- The floor of a small aircraft's pod, on which the rest of the pod is glued up.
- Datum: wing leading edge, x aft; centre line; outer face z = 0.
- Side walls 3 mm thick, outer faces at y = ±140. Each has notches 28.2 mm long and 3 mm high at x = −100, −35, 60, 200, 330, 442, 510 and 568.
- Two upright posts, 3 mm thick, at y = ±50, with 22 mm tabs at x = 104 and 144.
- Two runners underneath, 6 mm thick, at y = ±100, with 40 mm tabs at x = 130, 280 and 430. Each is glued over 525 mm and pushes forwards with 860 N at launch.
- The pod ends at x = 625.
- A nose cover overlaps from below, screwed into nuts with 4.2 mm barrels at x = −168, y = ±95.
- A camera lens looks down ahead of x = −184.
- Lands on dewy grass; 100 a year.

As the first piece on the bench, the floor has to place the others without a jig. Laser-cut 3 mm birch plywood does that: every tab and slot comes from one file, and no tool has to be paid for.

The sheet is 274 mm wide, to fit between the walls. Eight tabs a side, each 28 mm long, reach through the notches and end flush with the outer faces. Slots are 0.2 mm larger than their tabs, so the parts go together by hand and glue fills the rest.

The runners' push reaches the floor mainly through glue: 860 N over 525 x 6 mm is 0.27 MPa. The three tabs hold each runner in line while it sets.

The front edge is at x = −180. That leaves almost 10 mm of wood ahead of the holes for the nose cover's nuts and stays 4 mm clear of the lens. Varnish keeps out the dew.

The model, in CadQuery:

```python
"""Belly."""

import cadquery as cq

SIDES = (-1, 1)  # left, right
PLAY = 0.2
PLY = 3
THICK_PLY = 6
POD_HALF = 140
POD_END = 625
INSIDE = POD_HALF - PLY
BELLY_FRONT, BELLY_TABS, BELLY_TAB = -180, (-100, -35, 60, 200, 330, 442, 510, 568), 28
POST_Y, POST_TABS, POST_TAB = 50, (104, 144), 22
RUNNER_Y = 100
RUNNER_TABS = (130, 280, 430)
RUNNER_TAB = 40
NOSE_SCREW = (-168, 95)
NUT_HOLE = {3: 4.3, 4: 5.3}  # for the barrels of flanged nuts


def make_belly():
    return (
        cq.Workplane("XY")
        .moveTo((BELLY_FRONT + POD_END) / 2, 0)
        .rect(POD_END - BELLY_FRONT, 2 * INSIDE)
        .extrude(PLY)
        .pushPoints([(x, 0) for x in BELLY_TABS])
        .rect(BELLY_TAB, 2 * POD_HALF)
        .extrude(PLY)
        .pushPoints([(x, s * POST_Y) for x in POST_TABS for s in SIDES])
        .rect(POST_TAB + PLAY, PLY + PLAY)
        .cutThruAll()
        .pushPoints([(x, s * RUNNER_Y) for x in RUNNER_TABS for s in SIDES])
        .rect(RUNNER_TAB + PLAY, THICK_PLY + PLAY)
        .cutThruAll()
        .pushPoints([(NOSE_SCREW[0], s * NOSE_SCREW[1]) for s in SIDES])
        .circle(NUT_HOLE[3] / 2)
        .cutThruAll()
    )


result = make_belly()
```
